In a panelboard with 42 breakers in two columns, this part is the middle of the earthed dead front that keeps hands off live metal.
- Datum: the middle of the rows, on the front face; x across, y along.
- Breakers: 21 a side at 19.05 mm pitch, from x = 19 to 98. Their shoulders must be lapped.
- Blank covers snap into openings from x = 24 to 83. Each has two ribs, 1.2 mm thick, which end 31.15 mm from the opening's middle: the right one 6 mm below the space's middle, the left one 6 mm above.
- Four brackets behind it are tapped 10-32 at (±85, ±218).
- End covers continue the face from y = ±243.5, and lap behind it with 10-32 threads at (±106.5, ±229.5).
- Side channels bear on x = ±138. Their 10-32 screws enter 12.5 mm behind the face, at y = -171 and 129, and pull outward with up to 36 N a side.
- Earthed through its screws; 4,000 a year.

This is a guard with many openings and little load, so I chose 1.5 mm DC01 sheet, turret-punched and folded. At 4,000 a year, a die for a 487 mm plate is hard to justify.

Two windows of 59 x 402 mm serve the columns. They lap each breaker by 5 mm at its inner end and 15 mm at its outer end, and leave 1 mm beyond the last breakers. A strip 48 mm wide remains between them.

Each space has two nicks, 1.8 mm deep and 1.5 mm wide. They leave a blank cover's ribs 0.15 mm on each side and at the end.

Both long edges are folded back 20 mm. That stiffens the plate and gives the channels a face to bear on. Sheet of 1.5 mm holds under two turns of a 10-32 thread, so the holes are extruded inward by 1.3 mm: 2.8 / 0.794 = 3.5 turns.

The powder coat is masked at threads and screw seats, to keep the earth path bare.

CAD program (CadQuery, mm):

```python
"""Centre plate."""

import cadquery as cq

SIDES = (-1, 1)
NO_10 = (4.83, 0.794)
NO_10_CLEAR = 5.4
COLLAR_H = 1.3  # extruded holes in sheet
PITCH, ROWS, ROWS_Y = 19.05, 21, 21
ROWS_L = ROWS * PITCH
FACE_Z, FACE_T, FACE_W, FACE_FLANGE = 117, 1.5, 276, 20
CENTRE_L = 487
WINDOW_X, WINDOW_W, WINDOW_PLAY = 53.5, 59, 1
WINDOW_L = ROWS_L + 2 * WINDOW_PLAY
NICK, NICK_DY = (1.8, FACE_T), 6
NICK_ROWS = [(x + side * WINDOW_W / 2, -side * NICK_DY) for x in (-WINDOW_X, WINDOW_X) for side in SIDES]
FIXING_AT, LAP_SCREW_AT = (85, 218), (106.5, 229.5)  # from the middle of the rows
SIDE_SCREW_Z, SIDE_SCREW_Y = 104.5, (-335, -150, 150, 335)


def four(x, y):
    return [(sx * x, sy * y) for sx in SIDES for sy in SIDES]


def block(width, height, radius):
    """A block as long as the plate, up from the flanges' lower edges, with its long top edges rounded."""
    return (
        cq.Workplane("XY", origin=(0, 0, -FACE_FLANGE))
        .box(width, CENTRE_L, height, centered=(True, True, False))
        .edges("|Y and >Z")
        .fillet(radius)
    )


# The dead front's section, with both edges turned down. z = 0 is its face.
plate = block(FACE_W, FACE_FLANGE, 2 * FACE_T).cut(
    block(FACE_W - 2 * FACE_T, FACE_FLANGE - FACE_T, FACE_T)
)

windows = (
    cq.Workplane("XY")
    .pushPoints([(-WINDOW_X, 0), (WINDOW_X, 0)])
    .rect(WINDOW_W, WINDOW_L)
    .extrude(-FACE_T)
)
plate = plate.cut(windows)

# A nick at each end of each space
for x, y in NICK_ROWS:
    nicks = (
        cq.Workplane("XY", origin=(x, y, 0))
        .rarray(1, PITCH, 1, ROWS)
        .rect(2 * NICK[0], NICK[1])
        .extrude(-FACE_T)
    )
    plate = plate.cut(nicks)

screw_holes = (
    cq.Workplane("XY")
    .pushPoints(four(*FIXING_AT) + four(*LAP_SCREW_AT))
    .circle(NO_10_CLEAR / 2)
    .extrude(-FACE_T)
)
plate = plate.cut(screw_holes)

# Extruded holes, tapped 10-32, which stand on the inside of the flanges
side_screws = [(y - ROWS_Y, SIDE_SCREW_Z - FACE_Z) for y in SIDE_SCREW_Y[1:3]]
for side in SIDES:
    places = cq.Workplane("YZ", origin=(side * (FACE_W / 2 - FACE_T), 0, 0)).pushPoints(side_screws)
    collars = places.circle((NO_10[0] + FACE_T) / 2).extrude(-side * COLLAR_H)
    bores = places.circle(NO_10[0] / 2).extrude(FACE_T + COLLAR_H, both=True, combine=False)
    plate = plate.union(collars).cut(bores)

result = plate
```
